This plate carries the shoulder and three motors of a desktop arm above its fixed foot. x runs forward from the base axis, z up from the bench.

- The foot's top is at z 28.2.
- Hollow spindle: flange 37 × 5 with its top at z 40, neck 22, six M3 threads on a 31 mm circle.
- Two side plates, 8 thick, inner faces at y ±24.4, stand on z 36. Each has a 6 × 4 tenon at x 40 and M3 screws from below at x 33 and 47. They need 0.3 of sideways float.
- NEMA 17 motor at x −44, face on z 36, shaft down. It slides 0.8 back and 2.5 forward to set its belt.
- Shoulder axle at x 45, z 75, with 66.4 mm wheels. Lugs on shoulder (y −7.8 to −2.8) and crank (y 16 to 22.8) must stop on faces at 244° and 267° round it, with 58 N.
- Base stop: an M3 screw head below, at radius 25, 30° right of front.
- Overturning moment 2 N m; motors at 65 °C. 200 a year.

Warm motors rule out PETG under lasting load, so this is an ABS print, laid on its underside with thick skins to carry the overturning moment.

The plate is 7 thick under the motor, where the screw heads are sunk to leave 3 mm. From the spindle to the side plates it deepens to 11, reaching z 40; the wheels pass at 41.8. The spindle's flange sits in a pocket with 6 mm of floor.

It is 46 wide at the rear and 73 at the front, where the side plates stand over mortises and slotted holes. Two posts, 4.6 thick, rise toward the axle to meet the lugs.

A boss holds a trapped nut and jack screw that push the motor back and bear the belt's pull. Ears at the rear take cable ties.

CAD program (FreeCAD, mm):

```python
"""Turntable."""

import math

import FreeCAD as App
import Part
from FreeCAD import Vector


def polar(radius, angle):
    return Vector(radius * math.cos(math.radians(angle)), radius * math.sin(math.radians(angle)), 0)


SHOULDER = Vector(45, 75, 0)
ARM_Y = -7.5  # plane of the arm; the shoulder's post starts CLAMP_GAP / 2 from it
SLIDE = 0.3  # on each face of prints that slide
PUSH = 0.2  # play round nuts and tenons
LEAD_IN = 0.4
COARSE_LAYER = 0.3  # this part is printed in it
M3_HOLE = 3.4
M3_HEAD_ROOM, FLANGE_HEAD_ROOM = 6.2, 7.4
AXLE_BEARING = (8, 22, 7)  # 608: bore, outside, width
AXLE_W = AXLE_BEARING[2]
NUT = {2: (4, 1.6, 2.2), 3: (5.5, 2.4, 4), 4: (7, 3.2, 5), 8: (13, 6.8, 9.2)}  # across flats, height, height with nylon ring
M8_WASHER = (8.4, 16, 1.6)
SHOULDER_SPACER = (8.3, 14, 11)
CRANK_SPACER = (8.3, 14, 5)
MOTOR_SIDE = 42.3
MOTOR_PITCH = 31
MOTOR_PILOT = 22
MOTOR_WALL = 3
BASE_SLIDE = 2.5
SLIDE_OUT = 0.8
JACK_L = 12  # a set screw in a trapped lock nut pushes the motor out, to 15 N a run, and bears the belt's pull
MOTOR_HOLES = [(x * MOTOR_PITCH / 2, y * MOTOR_PITCH / 2) for x in (-1, 1) for y in (-1, 1)]
BELT_PITCH = 2
PINION_TEETH, WHEEL_TEETH = 20, 102
BASE_BELT_TEETH = 113
PINION_PITCH_R, WHEEL_PITCH_R = (n * BELT_PITCH / math.tau for n in (PINION_TEETH, WHEEL_TEETH))


def centre_distance(teeth):
    """Between the two pulleys of a belt with so many teeth."""
    distance = teeth * BELT_PITCH / 2
    for _ in range(20):
        lean = math.asin((WHEEL_PITCH_R - PINION_PITCH_R) / distance)
        arcs = PINION_PITCH_R * (math.pi - 2 * lean) + WHEEL_PITCH_R * (math.pi + 2 * lean)
        distance = (teeth * BELT_PITCH - arcs) / (2 * math.cos(lean))
    return distance


BASE_MOTOR_X = -centre_distance(BASE_BELT_TEETH)
PEG_R = 25
PEG_ANGLE = -30
TABLE_Z, TABLE_T = 29, 7
TABLE_TOP = TABLE_Z + TABLE_T
TABLE_FRONT, TABLE_STEP, TABLE_REAR = 59, 22, -66
TABLE_W, TABLE_WAIST, TABLE_CORNER = 73, 46, 6
RISER_REAR, RISER_RAMP, RISER_TOP = -20, (46, 54), 40  # deepens the turntable from the spindle to the side plates
PLATE_FLOAT = 0.3  # each way along the axle: the stack on the axle sets the side plates apart
JACK_BOSS, BASE_JACK_Y, BASE_JACK_Z, BASE_JACK_NUT = (9, 9, 7.5), 15.7, 43, 8  # the nut's face counts from the screw's tip
TIE_SPAN, TIE_HEIGHT, TIE_W, TIE_T = 7, 10.8, 2.5, 1  # inside of a cable tie, and its strap
SERVO_TIE, MOTOR_TIE, EAR_L = Vector(23, 1, 0), Vector(-44, 26.5, 0), 10  # the ties hold the leads clear of belts and foot
SPINDLE_NECK = 22
SPINDLE_FLANGE_D, SPINDLE_FLANGE_T, SPINDLE_HEAD_SINK = 37, 5, 2.4
SPINDLE_FLANGE_Z = RISER_TOP - SPINDLE_FLANGE_T
SPINDLE_SCREWS = [polar(15.5, 60 * k) for k in range(6)]
SHOULDER_HUB = 2 * AXLE_W + SHOULDER_SPACER[2]
CRANK_HUB = 2 * AXLE_W + CRANK_SPACER[2]
PLATE_IN = (SHOULDER_HUB + CRANK_HUB + 3 * M8_WASHER[2]) / 2
POST_R, POST_T, POST_FACES = 19, 4.6, (244, 267)  # the faces point at the axle
PLATE_T = 8
PLATE_SCREWS = (33, 47)
TENON_W = 6
CLAMP_GAP = 0.6
WIRE_D = 1.2


def polygon(points):
    return Part.Face(Part.makePolygon(points + [points[0]]))


def centred_box(length, width, height, centre):
    """Box centred in plan, from the height of its centre point up."""
    return Part.makeBox(length, width, height, centre - Vector(length / 2, width / 2, 0))


def rounded_plate(length, width, radius, x):
    """Plate of the turntable's thickness, centred on x, with its four corners rounded."""
    plate = centred_box(length, width, TABLE_T, Vector(x, 0, TABLE_Z))
    return plate.makeFillet(radius, [e for e in plate.Edges if e.BoundBox.ZLength > TABLE_T / 2])


def slot_section(length, width):
    """Slot along X, centred; the length is between the centres of its ends."""
    x, r = length / 2, width / 2
    return Part.Face(Part.Wire([
        Part.LineSegment(Vector(-x, -r, 0), Vector(x, -r, 0)).toShape(),
        Part.Arc(Vector(x, -r, 0), Vector(x + r, 0, 0), Vector(x, r, 0)).toShape(),
        Part.LineSegment(Vector(x, r, 0), Vector(-x, r, 0)).toShape(),
        Part.Arc(Vector(-x, r, 0), Vector(-x - r, 0, 0), Vector(-x, -r, 0)).toShape(),
    ]))


def motor_slots(slide, width):
    """Section of a slot in which a motor's screw or pilot slides toward +X to loosen the belt."""
    return slot_section(slide + SLIDE_OUT, width).translated(Vector((slide - SLIDE_OUT) / 2, 0, 0))


def motor_mount(slide, sink, depth):
    """NEMA 17 face, from z = 0 up: slots for the pilot and the four screws, whose heads are sunk."""
    up = Vector(0, 0, depth)
    rooms = [motor_slots(slide, MOTOR_PILOT + PUSH).extrude(up)]
    screw = motor_slots(slide, M3_HOLE).extrude(up)
    head = bridged_pocket(head_section(slide + SLIDE_OUT), sink, M3_HOLE, slide + SLIDE_OUT)
    for x, y in MOTOR_HOLES:
        rooms.append(screw.translated(Vector(x, y, 0)))
        rooms.append(head.translated(Vector(x + (slide - SLIDE_OUT) / 2, y, 0)))
    return rooms


def jack_room(nut_at, reach, above):
    """Room for a jack screw whose tip is at the origin and points to -X, for its key, and for its nut, which goes in from +Z."""
    flats, _, whole = NUT[3]
    screw = Part.makeCylinder(M3_HOLE / 2, reach, Vector(-SLIDE_OUT - SLIDE, 0, 0), Vector(1, 0, 0))
    flat = (flats + PUSH) / 2
    corner = flat / math.cos(math.pi / 6)
    nut = polygon([
        Vector(nut_at, -corner, above),
        Vector(nut_at, -corner, 0),
        Vector(nut_at, -corner / 2, -flat),
        Vector(nut_at, corner / 2, -flat),
        Vector(nut_at, corner, 0),
        Vector(nut_at, corner, above),
    ]).extrude(Vector(-whole - PUSH, 0, 0))
    return screw.fuse(nut)


def nut_section(size):
    corner = (NUT[size][0] + PUSH) / 2 / math.cos(math.pi / 6)
    return polygon([polar(corner, 60 * k) for k in range(6)])


def head_section(slot=0):
    if slot:
        return slot_section(slot, FLANGE_HEAD_ROOM)
    return Part.Face(Part.Wire([Part.Circle(Vector(0, 0, 0), Vector(0, 0, 1), M3_HEAD_ROOM / 2).toShape()]))


def nut_pocket(size, depth):
    """Room that keeps a nut from turning, from z = 0 down."""
    return nut_section(size).extrude(Vector(0, 0, -depth))


def bridged_pocket(section, depth, hole, slot=0):
    """A pocket that is printed mouth down, from z = 0 up. Three stepped layers bridge its ceiling round the screw's hole, so that it needs no support."""
    width = hole + PUSH
    layer = COARSE_LAYER
    pocket = section.extrude(Vector(0, 0, depth))
    first = section.extrude(Vector(0, 0, depth + layer)).common(
        centred_box(4 * width, width, layer, Vector(0, 0, depth)))
    second = centred_box(width + slot, width, layer, Vector(0, 0, depth + layer))
    x, y, c, z = (width + slot) / 2, width / 2, 0.28 * width, depth + 2 * layer
    octagon = polygon([
        Vector(-x + c, -y, z), Vector(x - c, -y, z),
        Vector(x, -y + c, z), Vector(x, y - c, z),
        Vector(x - c, y, z), Vector(-x + c, y, z),
        Vector(-x, y - c, z), Vector(-x, -y + c, z),
    ])
    third = octagon.extrude(Vector(0, 0, layer))
    return pocket.multiFuse([first, second, third]).removeSplitter()


def tie_places():
    """Where the strap of each cable tie bears, under the turntable."""
    return {
        "servo": Vector(SERVO_TIE.x, SERVO_TIE.y, RISER_TOP + WIRE_D - TIE_HEIGHT),
        "near": Vector(MOTOR_TIE.x, -MOTOR_TIE.y, TABLE_Z),
        "far": Vector(MOTOR_TIE.x, MOTOR_TIE.y, TABLE_Z),
    }


plate_y = PLATE_IN + PLATE_T / 2
front = Part.makeBox(TABLE_FRONT - TABLE_STEP, TABLE_W, TABLE_T, Vector(TABLE_STEP, -TABLE_W / 2, TABLE_Z))
front = front.makeFillet(TABLE_CORNER, [
    e for e in front.Edges if e.BoundBox.ZLength > TABLE_T / 2 and e.CenterOfMass.x > TABLE_FRONT - 1
])
waist = rounded_plate(TABLE_FRONT - TABLE_REAR, TABLE_WAIST, TABLE_CORNER / 2, (TABLE_REAR + TABLE_FRONT) / 2)
# ears for the motor leads' ties
ears = rounded_plate(EAR_L, 2 * MOTOR_TIE.y + TIE_SPAN + 7 * TIE_T, TABLE_CORNER / 2, MOTOR_TIE.x)
solids = [waist, ears]
rooms = []

for y in (-plate_y, plate_y):  # side plates: a mortise between two screws
    rooms.append(centred_box(TENON_W + PUSH, PLATE_T + PUSH + 2 * PLATE_FLOAT, TABLE_T,
                             Vector(sum(PLATE_SCREWS) / 2, y, TABLE_Z)))
    for x in PLATE_SCREWS:
        slot = slot_section(2 * PLATE_FLOAT, M3_HOLE).rotated(Vector(0, 0, 0), Vector(0, 0, 1), 90)
        rooms.append(slot.translated(Vector(x, y, TABLE_Z)).extrude(Vector(0, 0, TABLE_T)))

riser = polygon([
    Vector(RISER_REAR, -TABLE_WAIST / 2, TABLE_TOP),
    Vector(RISER_RAMP[1], -TABLE_WAIST / 2, TABLE_TOP),
    Vector(RISER_RAMP[0], -TABLE_WAIST / 2, RISER_TOP),
    Vector(RISER_REAR, -TABLE_WAIST / 2, RISER_TOP),
])
solids.append(riser.extrude(Vector(0, TABLE_WAIST, 0)))

for y in (ARM_Y + CLAMP_GAP / 2, TABLE_WAIST / 2 - POST_T):  # the posts that shoulder and crank stop on
    feet = [SHOULDER + polar((RISER_TOP - SHOULDER.y) / math.sin(math.radians(face)), face) for face in POST_FACES]
    tops = [SHOULDER + polar(POST_R, face) for face in reversed(POST_FACES)]
    post = polygon([Vector(p.x, y, p.y) for p in feet + tops])
    solids.append(post.extrude(Vector(0, POST_T, 0)))

# the base belt's jack screw
solids.append(Part.makeBox(*JACK_BOSS, Vector(RISER_REAR, BASE_JACK_Y - JACK_BOSS[1] / 2, RISER_TOP)))
rooms.append(jack_room(BASE_JACK_NUT, 2 * JACK_L, JACK_BOSS[2]).translated(
    Vector(BASE_MOTOR_X + MOTOR_SIDE / 2, BASE_JACK_Y, BASE_JACK_Z)))

for room in motor_mount(BASE_SLIDE, TABLE_T - MOTOR_WALL, TABLE_T):
    rooms.append(room.translated(Vector(BASE_MOTOR_X, 0, TABLE_Z)))

# seat of the spindle's flange
neck_r = (SPINDLE_NECK + PUSH) / 2
rooms.append(Part.makeCylinder(SPINDLE_FLANGE_D / 2 + PUSH, 2 * JACK_BOSS[2], Vector(0, 0, SPINDLE_FLANGE_Z)))
rooms.append(Part.makeCylinder(neck_r, TABLE_T, Vector(0, 0, SPINDLE_FLANGE_Z - TABLE_T)))
rooms.append(Part.makeCone(neck_r, neck_r + LEAD_IN, LEAD_IN, Vector(0, 0, SPINDLE_FLANGE_Z - LEAD_IN)))
for screw in SPINDLE_SCREWS:
    place = screw + Vector(0, 0, TABLE_Z)
    rooms.append(Part.makeCylinder(M3_HOLE / 2, TABLE_T, place))
    rooms.append(bridged_pocket(head_section(), SPINDLE_HEAD_SINK, M3_HOLE).translated(place))

# the base's stop peg
peg = polar(PEG_R, PEG_ANGLE)
rooms.append(Part.makeCylinder(M3_HOLE / 2 - PUSH / 2, RISER_TOP - TABLE_Z, peg + Vector(0, 0, TABLE_Z)))
rooms.append(nut_pocket(3, NUT[3][2]).translated(peg + Vector(0, 0, RISER_TOP)))

for place in tie_places().values():
    for way in (-1, 1):
        rooms.append(centred_box(TIE_W + 2 * SLIDE, TIE_T + 2 * SLIDE, 2 * TIE_HEIGHT,
                                 place + Vector(0, way * (TIE_SPAN + TIE_T) / 2, -TIE_HEIGHT)))
# sinks this tie's strap, which passes over the foot
rooms.append(centred_box(TIE_W + 2 * SLIDE, TIE_SPAN, TABLE_T, tie_places()["servo"] - Vector(0, 0, TABLE_T)))

table = front.multiFuse(solids).removeSplitter()
for room in rooms:
    table = table.cut(room)

result = table.removeSplitter()
Part.show(result)
```
